A brake lever on our rail trolley needs something to swing on. The lever is aluminium, 10 mm thick, with a reamed 14 mm bore and an eye of 16 mm radius. It must run with its middle plane 47 mm out from the side face of a frame beam, so that its pad meets the wheel's tread. The beam offers one M8 thread on the pivot's axis, square to that face.

The lever moves only a few degrees, each time the brake is let on or off. Spring and wheel push on it at the same height and cancel, so the pivot sees mainly the pad's drag: 93 N, up or down, in the lever's plane.

It gets wet and dusty, and nobody will grease it. Two per trolley, six a year.

The pivot has to space the lever off the beam and let it swing ungreased on aluminium. One turned piece of phosphor bronze does both.

A 24 mm diameter body, 42 mm long, stands on the beam and sets the lever's plane: 42 + 5 = 47 mm. Its end is the shoulder that the lever runs against.

The journal beyond it is 13.94 mm in diameter, a 0.06 mm running fit in the 14 mm bore. It is 10.5 mm long, half a millimetre more than the lever. A washer can therefore be tightened hard on its end without gripping the lever.

An 8.5 mm bore runs right through for one M8 screw, which leaves 2.7 mm of wall at the journal. The drag presses it with 93 / (13.94 x 10) = 0.7 MPa, low enough for dry bronze. The journal's edge is chamfered 0.4 mm so that the lever slides on easily.

The part in FreeCAD (millimetres):

```python
"""Brake pivot."""

import FreeCAD as App
import Part
from FreeCAD import Vector

BRAKE_T = 10
PIVOT_D, PIVOT_FLANGE = 14, 42


def spun(profile):
    """Revolves a half section (radius, z) about Z."""
    points = [Vector(r, 0, z) for r, z in profile]
    face = Part.Face(Part.makePolygon(points + points[:1]))
    return face.revolve(Vector(0, 0, 0), Vector(0, 0, 1), 360)


def journal_profile(flange_d, flange, journal):
    """A pivot that a through screw holds on a beam: a flange, then the journal."""
    r = PIVOT_D / 2 - 0.03
    return [(r - 0.4, flange + journal), (r, flange + journal - 0.4), (r, flange), (flange_d / 2, flange), (flange_d / 2, 0)], [(4.25, 0), (4.25, flange + journal)]


BRAKE_PIVOT = journal_profile(24, PIVOT_FLANGE, BRAKE_T + 0.5)


def make_brake_pivot():
    return spun(BRAKE_PIVOT[0] + BRAKE_PIVOT[1])


result = make_brake_pivot()
Part.show(result)
```
